- Drives a wrist gear train from a servo motor. All distances are from the motor's flange face, along its shaft.
- Motor shaft: 22 mm, from a shoulder at 12 to its tip at 34, with a 6 x 6 x 18 key and an M8 thread in the end. An end washer 30 x 3 mm is available.
- Mating wheel: module 2, 78 teeth, 20°, at 104 mm centres; its teeth lie from 49 to 67.
- Another wheel turns across the end from 73 on.
- The motor goes in with this part fitted, through a 62 mm hole.
- Torque up to 20 N m, speed up to 3,400 rpm, both ways, in grease.
- Play in the mesh: 0.05 mm.
- 300 a year.

At 104 mm centres and module 2 the pair has 104 teeth, so this gear has 26. Its tips measure 56 mm and pass the 62 mm hole with 3 mm to spare.

The teeth lie beyond the shaft's tip, so a 42 mm hub reaches back to the shaft's shoulder. The 22 mm bore is 23 mm long. From the toothed end a 32 mm counterbore takes the washer and screw, which pull the hub against the shoulder. It is also wider than the keyway, so the broach runs out freely. Between it and the tooth roots 7.5 mm of steel remain.

The teeth end at 67, 6 mm short of the next wheel. At 20 N m they carry 20 / 0.026 = 770 N, about 60 MPa at the root, so wear and play decide the material. The gear is turned and hobbed from 16MnCr5, case hardened, then ground in the bore and on the flanks.

CAD program (build123d, mm):

```python
"""J5 pinion."""

import functools
import math
from typing import NamedTuple
from build123d import *

LEAD_IN = 0.5
BACKLASH = 0.025
TAP_DRILL = {3: 2.5, 4: 3.3, 5: 4.2, 6: 5, 8: 6.8, 10: 8.5, 12: 10.2, 16: 14, 20: 17.5}
KEYS = {15: (5, 5, 3, 22), 16: (5, 5, 3, 16), 20: (6, 6, 3.5, 22), 22: (6, 6, 3.5, 18), 32: (10, 6, 3, 28), 55: (10, 6, 3, 18)}


class Round(NamedTuple):
    """A turned shape along Z from start: steps (diameter, the z where the step ends), outside and inside; diameter 0 is solid."""
    start: float
    outside: tuple
    inside: tuple = ()

    @property
    def end(self):
        return self.outside[-1][1]


class Gear(NamedTuple):
    """Spur teeth from z0 to z1 on a turned blank, keyed in the bore from key[1] to key[2]."""
    module: float
    teeth: int
    z0: float
    z1: float
    blank: Round
    key: tuple = ()


class Motor(NamedTuple):
    """An AC servo with its flange face at z = 0 and its shaft toward -Z."""
    square: float
    flange: float
    pilot: float
    pcd: float
    screw: int
    shaft: int
    shoulder: float
    tip: float
    end_screw: int
    stator: float
    brake: float
    encoder: float


def box_corners(x0, x1, y0, y1, r=0):
    return ((x0, y0, r), (x1, y0, r), (x1, y1, r), (x0, y1, r))


def tip(module, teeth):
    return module * (teeth + 2)


SMALL_MOTOR = Motor(130, 14, 110, 145, 8, 22, 12, 34, 8, 155, 195, 225)
CASE_BACK = 35
PLATE_T = 22
PLATE_BACK = CASE_BACK - PLATE_T
WRIST_MODULE = 2
PINION_TEETH = 26
J5_PLANE = 62
FACE_WIDTH = 18


def wrist_pinion(teeth, plane):
    """A pinion on a wrist motor's shaft, in the motor's coordinates, with its teeth in that plane of the gear case."""
    z0, z1, seat = PLATE_BACK - plane - FACE_WIDTH, PLATE_BACK - plane, -SMALL_MOTOR.tip - 1
    return Gear(WRIST_MODULE, teeth, z0, z1, Round(z0, ((tip(WRIST_MODULE, teeth), z1), (42, -SMALL_MOTOR.shoulder)), ((32, seat), (22, -SMALL_MOTOR.shoulder))), (22, seat, -SMALL_MOTOR.shoulder))


J5_PINION = wrist_pinion(PINION_TEETH, J5_PLANE)
WAYS = {sign + name: Vector(*(value * (name == other) for other in "XYZ")) for name in "XYZ" for sign, value in (("+", 1), ("-", -1))}
SKETCH = {"X": (Plane.YZ, 1), "Y": (Plane.XZ, -1), "Z": (Plane.XY, 1)}


def seat(way, level, point=(0, 0)):
    """A place whose Z points that way, at that level of the axis; point gives the other two coordinates."""
    origin = list(point)
    origin.insert("XYZ".index(way[1]), level)
    return Plane(origin, x_dir=WAYS["+Y" if way[1] == "X" else "+X"], z_dir=WAYS[way]).location


def across(axis, level):
    """The sketch plane square to an axis, in the other two coordinates."""
    plane, sign = SKETCH[axis]
    return plane.offset(sign * level)


def circles_of(corners):
    """The circles that round the corners (x, y, radius) of an anticlockwise polygon; hollow corners get a negative radius."""
    circles = []
    for before, (x, y, r), after in zip(corners[-1:] + corners[:-1], corners, corners[1:] + corners[:1]):
        a, b = (Vector(p[0] - x, p[1] - y).normalized() for p in (before, after))
        centre = Vector(x, y) + (a + b).normalized() * (abs(r) / math.sin(math.radians(a.get_angle(b)) / 2))
        circles.append((centre.X, centre.Y, math.copysign(r, b.cross(a).Z)))
    return tuple(circles)


def belt(circles, inset=0.0):
    """The face inside a belt that runs anticlockwise round the circles (x, y, radius)."""
    circles = [(Vector(x, y), r - inset) for x, y, r in circles]
    spans = []
    for (a, ra), (b, rb) in zip(circles, circles[1:] + circles[:1]):
        out = (b - a).normalized().rotate(Axis.Z, -math.degrees(math.acos((ra - rb) / (b - a).length)))
        spans.append((a + out * ra, b + out * rb))
    edges = []
    for (_, r), (p, q), (s, t) in zip(circles, spans[-1:] + spans[:-1], spans):
        edges += [Edge.make_tangent_arc(q, q - p, s)] * bool(r) if (s - q).length > 1e-6 else []
        edges.append(Edge.make_line(s, t))
    return Face(Wire(edges))


def outline(corners):
    return belt(circles_of(tuple(corners)))


def prism(circles, axis, start, end, draft=0.0, edge=0.0, foot=0.0):
    """A belt outline carried along an axis, leaning in by the draft toward its end, with rounded edges at the end and the foot."""
    with BuildPart() as part:
        sections = [across(axis, level) * belt(circles, inset) for level, inset in ((start, 0), (end, abs(end - start) * math.tan(math.radians(draft))))]
        if draft:
            loft(sections, ruled=True)
        else:
            extrude(sections[0], amount=abs(end - start), dir=WAYS["+" + axis] * (end - start))
        for level, radius in ((end, edge), (start, foot)):
            if radius:
                fillet(part.edges().filter_by(lambda e: all(abs((e @ t).dot(WAYS["+" + axis]) - level) < 1e-4 for t in (0, 0.5, 1))), radius)
    return part.part


def block(corners, *where, **how):
    return prism(circles_of(tuple(corners)), *where, **how)


@functools.cache
def revolved(section):
    """A solid about Z from its half section: corners (r, z) or (r, z, radius), anticlockwise."""
    with BuildPart() as part:
        with BuildSketch(Plane.XZ):
            add(outline([(*p, 0)[:3] for p in section]))
        revolve(axis=Axis.Z)
    return part.part


def is_groove(steps, k, inward):
    return 0 < k < len(steps) - 1 and all((steps[j][0] - steps[k][0]) * inward > 0 for j in (k - 1, k + 1))


def contour(start, steps, inward):
    """Points (r, z) along turned steps, with a lead-in on each open edge; grooves keep their edges sharp."""
    points, ends = [], [start] + [z for _, z in steps]
    for k, (d, z1) in enumerate(steps):
        for z, way, j in ((ends[k], 1, k - 1), (z1, -1, k + 1)):
            inside = 0 <= j < len(steps)
            drop = (d - steps[j][0]) / 2 * inward if inside else math.inf
            broken = d and drop >= 2 * LEAD_IN and not (inside and (ends[j + 1] - ends[j] < 2.5 or is_groove(steps, j, inward)))
            points += [(d / 2 - inward * LEAD_IN, z), (d / 2, z + way * LEAD_IN)][::way] if broken else [(d / 2, z)]
    return points


def turned(shape):
    bore = contour(shape.start, shape.inside or ((0, shape.end),), -1)
    return revolved(tuple(contour(shape.start, shape.outside, 1) + bore[::-1]))


def cutter(cut):
    """The room that one such feature leaves, from its mouth down along -Z."""
    r, depth = cut.d / 2, cut.depth
    if cut.kind == "face":
        return revolved(((0, 0), (r, 0), (r, depth + 1), (0, depth + 1)))
    if cut.kind == "plane":
        return block(box_corners(-r, r, -r, r), "Z", 0, depth + 1)
    if cut.kind == "bore" and cut.lead:
        return revolved(((0, -depth), (r, -depth), (r, -cut.lead[1]), (r + cut.lead[0], 0), (0, 0)))
    if cut.kind in ("tap", "ream"):
        core, floor = (TAP_DRILL[cut.d] / 2, -depth - cut.past) if cut.kind == "tap" else (r - 0.1, -depth - 1)
        return revolved(((0, floor), (core, floor), (core, -depth), (r, -depth), (r, 0), (0, 0)))
    return revolved(((0, -depth), (r, -depth), (r, 0), (0, 0)))


def machine(cuts):
    """Takes the features off the piece that is being built."""
    for cut in cuts:
        add([seat(cut.way, cut.level, point) * cutter(cut) for point in cut.points], mode=Mode.SUBTRACT)


def tooth_half(module, teeth, radius, backlash=BACKLASH):
    """Half the angle, in radians, that a 20 degree involute tooth fills at a radius."""
    pitch = module * teeth / 2
    involute = lambda r: math.tan(a := math.acos(min(1, pitch * math.cos(math.radians(20)) / r))) - a
    return (math.pi * module / 2 - backlash) / (2 * pitch) + involute(pitch) - involute(radius)


def flank_radii(module, teeth, low, high, count):
    """Radii from low, or from the base circle, to high, at even steps of the involute's roll."""
    base = module * teeth / 2 * math.cos(math.radians(20))
    first, last = (math.sqrt(max(0, r * r - base * base)) for r in (low, high))
    return [math.hypot(base, first + (last - first) * k / (count - 1)) for k in range(count)]


def toothed_face(module, teeth):
    """A spur gear's outline with a tooth on +X; its tips run out past the blank. A flank is one arc, on pinions two, and runs radially under the base circle."""
    pitch = module * teeth / 2
    root = pitch - 1.25 * module
    radii = flank_radii(module, teeth, root, pitch + 1.1 * module, 3 if teeth > 55 else 5)
    at = lambda k, side, r: Vector(r, 0).rotate(Axis.Z, 360 * k / teeth + side * math.degrees(tooth_half(module, teeth, r)))
    edges = []
    for k in range(teeth):
        for side in (-1, 1):
            points = [at(k, side, r) for r in radii]
            edges += [Edge.make_three_point_arc(*points[j:j + 3]) for j in range(0, len(points) - 1, 2)]
            edges += [Edge.make_line(at(k, side, root), points[0])] if radii[0] > root + 0.01 else []
        edges += [Edge.make_line(at(k, -1, radii[-1]), at(k, 1, radii[-1])), Edge.make_line(at(k, 1, root), at(k + 1, -1, root))]
    return Face(Wire(edges))


def keyway_top(bore):
    _, height, depth, _ = KEYS[bore]
    return bore / 2 + height - depth + 0.2


def keyway(bore, z0, z1):
    return block(box_corners(0, keyway_top(bore), -KEYS[bore][0] / 2, KEYS[bore][0] / 2), "Z", z0, z1)


def tooth_gaps(gear):
    with BuildPart() as gaps:
        with BuildSketch(Plane.XY.offset(gear.z0)):
            Circle(tip(gear.module, gear.teeth) / 2 + gear.module)
            add(toothed_face(gear.module, gear.teeth), mode=Mode.SUBTRACT)
        extrude(amount=gear.z1 - gear.z0)
    return gaps.part


def spur(gear, *more, cuts=()):
    """more: further rows of teeth on the same blank."""
    with BuildPart() as part:
        add(turned(gear.blank))
        add([tooth_gaps(row) for row in (gear, *more)], mode=Mode.SUBTRACT)
        if gear.key:
            add(keyway(*gear.key), mode=Mode.SUBTRACT)
        machine(cuts)
    return part.part


result = spur(J5_PINION)
```
